This gear takes the torque of a gearmotor round a right angle to the knee shaft of a powered leg brace. Distances run along the motor's axis from the point where the two axes cross.

- Mating wheel: 48 teeth, module 1.375 at the large end, 20° pressure angle, addendum 1.1 mm, 10 mm face. The wheel must turn at a third of the motor shaft's speed.
- Motor shaft: 8 mm, ending at 30.5 mm. Its 3 mm wide key is 14 mm long, centred at 40.5 mm, and its top stands 5.2 mm from the axis.
- A plain bush of 6 mm bore lies from 17 to 22 mm, to take tooth load off the gearhead.
- Room: 27 mm between two walls; beyond 45 mm, a 21 mm bore that is closed at 49.5 mm.
- Torque: up to 5.1 Nm with gear losses left out, reversing every stride, without play on the shaft.
- Greased, indoors. 100 a year.

A third of the speed against 48 teeth means 16 teeth. At the mean radius of 9.4 mm, 5.1 Nm makes 541 N on a tooth, so I use 42CrMo4, turned, with the gaps copied by ball mills, then hardened and lapped with the wheel.

A 5.96 mm nose runs in the bush. Even if it took the whole tooth load, 576 N with the separating force, 4 mm from its root, it would see 110 MPa. A 0.8 mm fillet eases that root.

The bore seats on the shaft's end, which sets the depth. The keyway runs out into an 11.4 mm relief groove, so the slotting tool has somewhere to stop. The key bears with about 97 MPa. An M4 set screw presses on it, and retaining compound removes the play.

The 17 mm hub passes into the 21 mm bore. Four flats, 15 mm across, index the teeth for milling. They stand at 45° to the keyway, so they do not thin the wall over it.

The part in CadQuery (millimetres):

```python
"""Bevel pinion. Keyed and bonded, with a set screw on the key. Its nose runs in a plain bush, which takes three quarters of the tooth load off the gearhead."""

import math
import cadquery as cq

MODULE = 1.375
PINION_TEETH = 16
WHEEL_TEETH = 48
PRESSURE_ANGLE, ADDENDUM, BACKLASH = 20, 0.8 * MODULE, 0.12  # stub teeth, with this play on each gear
FLANK_DEPTH = {PINION_TEETH: 0.75, WHEEL_TEETH: 0.95}  # how far the involute runs below the pitch circle
OUTPUT_D = 8
OUTPUT_L = 20.5
PINION_TOE, PINION_HEEL, PINION_HUB, PINION_KEY_AT = 23.5, 48.5, 17, 40.5  # the hub's diameter; the others are measured from the cones' apex
PINION_NOSE = 17
NOSE_FILLET = 0.8
SET_SCREW_D = 4
PINION_RELIEF, INDEX_AF, INDEX_L = (11.4, 4), 15, 5  # the groove that the keyway runs out into; four flats on the hub index the teeth
PINION_KEY_W = 3
PINION_KEY_TOP = 5.4
SHELF_Y = 45
SHELF_T = 6
PINION_FLOOR = SHELF_Y + SHELF_T - OUTPUT_L  # the pinion seats on the end of the gearhead's shaft
PIVOT_D = 6

CONE_L = MODULE / 2 * math.hypot(PINION_TEETH, WHEEL_TEETH)


def pitch_plane(teeth):
    """Square to a pitch cone at its large end: y runs from a tooth's root to its tip."""
    radius = MODULE * teeth / 2
    point = (radius, 0, math.sqrt(CONE_L ** 2 - radius ** 2))
    return cq.Plane(origin=point, xDir=(0, -1, 0), normal=point)


def on_back_cone(teeth, height):
    """Radius and z of the point that stands this high above the pitch circle."""
    point = pitch_plane(teeth).toWorldCoords((0, height))
    return point.x, point.z


def gap_outline(teeth):
    """One tooth gap at the large end: involute flanks and a full round root."""
    plane = pitch_plane(teeth)
    pitch_r = MODULE * teeth / 2 * CONE_L / plane.origin.z
    base_r, low_r = pitch_r * math.cos(math.radians(PRESSURE_ANGLE)), pitch_r - FLANK_DEPTH[teeth]

    def involute(r):
        angle = math.acos(min(base_r / r, 1))
        return math.tan(angle) - angle

    def flank(r):
        angle = (math.pi * MODULE / 2 + BACKLASH) / (2 * pitch_r) + involute(r) - involute(pitch_r)
        return r * math.sin(angle), r * math.cos(angle) - pitch_r

    right = [flank(low_r + (FLANK_DEPTH[teeth] + ADDENDUM + 0.3) * k / 7) for k in range(8)]
    left = [(-x, y) for x, y in right]
    return (
        cq.Workplane(plane)
        .spline(right[::-1])
        .tangentArcPoint(left[0], relative=False)
        .spline(left)
        .close()
        .val()
    )


def tooth_gap(teeth):
    """The gap tapers toward the apex."""
    heel = gap_outline(teeth)
    return cq.Workplane(obj=cq.Solid.makeLoft([heel.scale(f) for f in (0.66, 1.05)], True))


def pinion_section():
    tip, root, bore, hub = on_back_cone(PINION_TEETH, ADDENDUM), on_back_cone(PINION_TEETH, -2.9), OUTPUT_D / 2, PINION_HUB / 2
    nose, relief, relief_end = PIVOT_D / 2 - 0.02, PINION_RELIEF[0] / 2, PINION_FLOOR + PINION_RELIEF[1]
    return [(0, PINION_NOSE), (nose - 0.4, PINION_NOSE), (nose, PINION_NOSE + 0.4), (nose, PINION_TOE), (tip[0] * PINION_TOE / tip[1], PINION_TOE),
            tip, (hub, root[1]), (hub, PINION_HEEL - 0.5), (hub - 0.5, PINION_HEEL), (bore + 0.4, PINION_HEEL), (bore, PINION_HEEL - 0.4),
            (bore, relief_end), (relief, relief_end), (relief, PINION_FLOOR), (0, PINION_FLOOR)]


PINION_KEYWAY_END = PINION_FLOOR + PINION_RELIEF[1] / 2

pinion = (
    cq.Workplane("XZ")
    .polyline(pinion_section())
    .close()
    .revolve(360, (0, 0, 0), (0, 1, 0))
    .edges(cq.selectors.BoxSelector(
        (-PIVOT_D, -PIVOT_D, PINION_TOE - 0.1), (PIVOT_D, PIVOT_D, PINION_TOE + 0.1), boundingbox=True))
    .fillet(NOSE_FILLET)
)

gap = tooth_gap(PINION_TEETH)
for k in range(PINION_TEETH):
    pinion = pinion.cut(gap.rotate((0, 0, 0), (0, 0, 1), 360 * k / PINION_TEETH))

index_flats = (
    cq.Workplane("XY", origin=(0, 0, PINION_HEEL))
    .circle(PINION_HUB)
    .polygon(4, INDEX_AF * math.sqrt(2))
    .extrude(-INDEX_L)
)
keyway = cq.Workplane("XY", origin=(0, 0, PINION_KEYWAY_END)).box(
    PINION_KEY_TOP, PINION_KEY_W, PINION_HEEL - PINION_KEYWAY_END, centered=(False, True, False))
set_screw = cq.Workplane("YZ", origin=(0, 0, PINION_KEY_AT)).circle(SET_SCREW_D / 2).extrude(PINION_HUB)

result = pinion.cut(index_flats).cut(keyway).cut(set_screw)
```
